Two of these hold a removable front cover on a machine's steel frame. The cover is 2 mm sheet, weighs about 5 kg and hangs with its back 90 mm in front of a frame tube. At each post it has a 13.5 mm hole for an M10 x 20 button-head screw, so that it can be shifted sideways until it sits evenly between its neighbours. The post's axis lies 16 mm above the point where the tube's flat face runs into its rounded lower corner. Yearly need: 400.

The cover weighs little, so the seat under its oversize hole sets the diameter. With an M10 screw, the 13.5 mm hole can sit 1.75 mm off centre, and its edge then reaches 8.5 mm from the post's axis. A 24 mm bar with a 1 mm chamfer leaves an end face 22 mm across, which still supports the sheet all round. The 12 mm radius also stays on the flat of the tube, where 16 mm is free.

The post is turned from S235 bar, 90 mm long, and its plain end is welded to the tube. The screw enters 18 mm after passing the sheet, so the M10 thread is 22 mm deep, with the core drill 4.5 mm further.

CAD program (FreeCAD, mm):

```python
"""Cover post."""

import FreeCAD as App
import Part
from FreeCAD import Vector

SHEET = 2
PITCH = {3: 0.5, 4: 0.7, 5: 0.8, 6: 1, 8: 1.25, 10: 1.5, 12: 1.75, 20: 2.5}
CORE = {3: 2.5, 4: 3.3, 5: 4.2, 6: 5, 8: 6.8, 10: 8.5, 12: 10.2, 20: 17.5}
BED_FRONT = 12
BED_L = 3188
BED_MID = BED_FRONT + BED_L / 2
TUBE_W = 80
LEG = 120
LEG_PITCH = (BED_L - LEG) / 2
LEG_Y = [BED_MID + k * LEG_PITCH for k in (-1, 0, 1)]
TIE_FRONT = LEG_Y[0] - TUBE_W / 2
NOSE_OUT = 60
COVER_POST = (24, TIE_FRONT + NOSE_OUT - SHEET, 10, 22)
DOWN = Vector(0, 0, -1)


def drill(shape, points, way, d, depth):
    return shape.cut([Part.makeCylinder(d / 2, depth, p, way) for p in points])


def tap(shape, points, way, m, depth):
    """Blind tapped holes; the core hole runs three pitches further."""
    shape = drill(shape, points, way, m, depth)
    return drill(shape, points, way, CORE[m], depth + 3 * PITCH[m])


def post(d, length, m, depth):
    """A welded stand-off, tapped in its free end."""
    stud = Part.makeCylinder(d / 2, length)
    stud = stud.makeChamfer(1, [e for e in stud.Edges if e.CenterOfMass.z > length - 0.01])
    return tap(stud, [Vector(0, 0, length)], DOWN, m, depth)


result = post(*COVER_POST)
Part.show(result)
```
